In a robot's waist, this tube leads two Ø32 harnesses up through the gearing and keeps them out of the grease. It turns with the reducer's carrier, and a gear runs round it. Heights are in mm above the floor.
- Carrier: underside at 194, bore Ø98 up to 282, four M6 threads on a Ø116 circle. The joint must hold grease.
- Base: a shaft seal for Ø90 lies from 162 to 174.
- Gear: two 61818 ball bearings (90×115×13) start at 285 and 343. The pinion pushes the gear sideways with up to 1.8 kN at height 374. This push stands still relative to the tube.
- Turntable: a bore of Ø90.25 from 388 to 411, to be closed against grease.
- Guide bushes for a Ø78 bore go into both ends, at 152 and 414.
- 300 a year.

Bearings of 90 mm bore outside and bushes of 78 mm inside leave a 6 mm wall. That is enough: 1.8 kN acting 92 mm above the carrier's bore makes about 166 N m, or 5.3 MPa.

I turn it from C45 bar in one piece with its flange, which is Ø132 and 8 mm thick and screws to the carrier from below. Above the flange the tube is Ø98 and locates in the carrier. At 285 it steps down to Ø90, and the step carries the lower bearing.

The load stands still on the inner rings, so they may slide on. The seat is 89.98 mm, and the gear, with its bearings pressed in, goes on by hand. The bearing seat and the seal's track are ground.

The lower end enters the seal's lip from above. With a plain chamfer of 0.5 mm it would start at Ø89 and could cut or fold the lip, where a seal for Ø90 needs a lead-in from about Ø85.5. So this end has a taper of 20° to the axis, 6.2 mm long, with its edges rounded to 1 mm; it starts at Ø85.5 and ends at 158.2, below the seal. The lower guide bush has a collar of Ø88, so it goes in from below once the tube is through the seal.

Two grooves for 3 mm O-rings, at 240 and 398, close the joints to carrier and turntable. The upper one leaves 3.65 mm of wall, but it lies above the gear's load.

The model, in CadQuery:

```python
"""Cable tube."""

import math
import cadquery as cq

PLAY = 0.06  # at spigots. It comes off the shaft, unless that is bought
CLEARANCE = 6.6  # M6
CHAMFER = 0.5

WAIST_SPIGOT = 32
REDUCER_LIP = 3
RING_WIDTH = 1.24
WAIST_Z = 222
WAIST_SEAL = (90, 110, 12)
SEAL_LEAD_IN = (20, 6.2, 1)  # from Ø85.5; it ends below the seal
CARRIER_FOOT = WAIST_Z - WAIST_SPIGOT + REDUCER_LIP + 1
TUBE_BEARING = (90, 115, 13)  # 61818
TUBE_BEARING_Z = (285, 343)
TUBE_FOOT_D, TUBE_BORE, TUBE_BOTTOM, TUBE_TOP = 98, 78, 152, 414
TUBE_CORD, TUBE_RINGS = 3, ((84.5, 398), (92.5, 240))  # bore and height of the O-rings in turntable and carrier

FLANGE_R, FLANGE_Z = 132 / 2, CARRIER_FOOT - 8
seal_r = WAIST_SEAL[0] / 2
foot_r = (TUBE_FOOT_D - PLAY) / 2
bearing_r = (TUBE_BEARING[0] - 0.02) / 2
bore_r = TUBE_BORE / 2
angle, length, rounding = SEAL_LEAD_IN

# (radius, z), up the outside and down the bore
section = [
    (seal_r - length * math.tan(math.radians(angle)), TUBE_BOTTOM),
    (seal_r, TUBE_BOTTOM + length),
    (seal_r, FLANGE_Z),
    (FLANGE_R - CHAMFER, FLANGE_Z),
    (FLANGE_R, FLANGE_Z + CHAMFER),
    (FLANGE_R, CARRIER_FOOT - CHAMFER),
    (FLANGE_R - CHAMFER, CARRIER_FOOT),
    (foot_r, CARRIER_FOOT),
    (foot_r, TUBE_BEARING_Z[0] - CHAMFER),
    (foot_r - CHAMFER, TUBE_BEARING_Z[0]),
    (bearing_r, TUBE_BEARING_Z[0]),
    (bearing_r, TUBE_TOP - CHAMFER),
    (bearing_r - CHAMFER, TUBE_TOP),
    (bore_r + CHAMFER, TUBE_TOP),
    (bore_r, TUBE_TOP - CHAMFER),
    (bore_r, TUBE_BOTTOM + CHAMFER),
    (bore_r + CHAMFER, TUBE_BOTTOM),
]
tube = cq.Workplane("XZ").polyline(section).close().revolve(360, (0, 0, 0), (0, 1, 0))

# both edges of the taper for the seal's lip
tube = (
    tube.edges("%CIRCLE")
    .filter(lambda e: e.Center().z < TUBE_BOTTOM + length + 1 and e.radius() > bore_r + 1)
    .fillet(rounding)
)

# O-ring grooves
for bore, z in TUBE_RINGS:
    root = (bore + 0.8) / 2
    width = RING_WIDTH * TUBE_CORD
    groove = (
        cq.Workplane("XY", origin=(0, 0, z - width / 2))
        .circle(root + 6)
        .circle(root)
        .extrude(width)
    )
    tube = tube.cut(groove)

# screws to the carrier
screws = (
    cq.Workplane("XY", origin=(0, 0, FLANGE_Z - 1))
    .polarArray(116 / 2, 45, 360, 4)
    .circle(CLEARANCE / 2)
    .extrude(8 + 2)
)
result = tube.cut(screws)
```
